On a laser cutting head, the operator sets the focus by hand with a knob that shifts the collimating lens.

- The lens sits in a sliding brass cell with a groove 3.1 mm wide round it. A 3 × 8 mm dowel pin, carried by the knob, is to run in that groove and move the cell 2 mm each way.
- Head body: 12 H7 bore, square to the beam. It breaks into the lens tube 8.5 mm behind the front face. The groove's floor lies 12.3 mm behind that face.
- An M3 screw enters the bore from the side, 4 mm behind the face, to lock the setting. The knob must not fall out when the screw is slackened.
- Scale dots on the face, 12.5 mm from the knob's axis and over the half turn away from the M3 screw, must stay visible, and the knob must show its setting.
- A spring loads the cell with 5 N. Gloved hands, dust.
- 300 a year.

Half a turn has to move the cell from one end to the other, so the pin sits 2 mm off the knob's axis. An eccentric does this with no thread or rack.

The knob is turned from 303 stainless, which machines well and needs no coating that hands would wear off. The shank is 11.96 mm for the 12 mm bore and 8 mm long, half a millimetre short of the lens tube. The pin is pressed 4 mm into a reamed hole and stands out 4, so it ends 0.3 mm above the groove's floor.

A groove 3.2 mm wide, turned to 10 mm diameter, faces the M3 screw. Tightened, the screw locks the knob; slackened a little, it still keeps it in. Between groove and pin hole 1.5 mm of metal remains, ample for the spring's 5 N. The screw presses far harder, with some 800 N at 0.5 N m, but over the scale's half turn the pin never faces it, and more than 3 mm of metal lies between its tip and the hole.

The head is 20 mm across and 10 high, knurled for gloves, and leaves the dots in view. A dimple on its front lies on the pin's side and shows the setting.

The model, in CadQuery:

```python
"""Focus knob. Knurled."""

import math
import cadquery as cq

DRILL_POINT = 140
PLAY = 0.04

KNOB, KNOB_SHANK, KNOB_GROOVE, ECCENTRIC, SMALL_DOWEL = (20, 10), (12, 8), (10, 4), 2, (3, 8)  # KNOB_GROOVE: its root diameter, and how far its middle lies behind the head body's front face
EDGE = 0.3
MARK_X, MARK_D, MARK_DEPTH = 7.5, 1.5, 0.3

point = 1 / math.tan(math.radians(DRILL_POINT / 2)) / 2  # height of a drill point per diameter

head = cq.Workplane("XY").circle(KNOB[0] / 2).extrude(KNOB[1]).edges("%CIRCLE").chamfer(EDGE)
shank = (
    cq.Workplane("XY")
    .circle((KNOB_SHANK[0] - PLAY) / 2)
    .extrude(-KNOB_SHANK[1])
    .faces("<Z")
    .edges()
    .chamfer(EDGE)
)
groove = (
    cq.Workplane("XY", origin=(0, 0, -KNOB_GROOVE[1] - 1.6))
    .circle(KNOB[0])
    .circle(KNOB_GROOVE[0] / 2)
    .extrude(3.2)
)

# reamed, eccentric hole for the dowel
d, depth = SMALL_DOWEL[0], SMALL_DOWEL[1] / 2
drilled = d - 0.2
dowel_hole = (
    cq.Workplane("XZ", origin=(ECCENTRIC, 0, -KNOB_SHANK[1]))
    .polyline([
        (0, 0),
        (d / 2, 0),
        (d / 2, depth),
        (drilled / 2, depth),
        (drilled / 2, depth + 1),
        (0, depth + 1 + drilled * point),
    ])
    .close()
    .revolve(360, (0, 0), (0, 1))
)

# drilled mark on the front
mark = (
    cq.Workplane("XZ", origin=(MARK_X, 0, KNOB[1]))
    .polyline([
        (0, 0),
        (MARK_D / 2, 0),
        (MARK_D / 2, -MARK_DEPTH),
        (0, -MARK_DEPTH - MARK_D * point),
    ])
    .close()
    .revolve(360, (0, 0), (0, 1))
)

result = head.union(shank.cut(groove)).cut(dowel_hole).cut(mark)
```
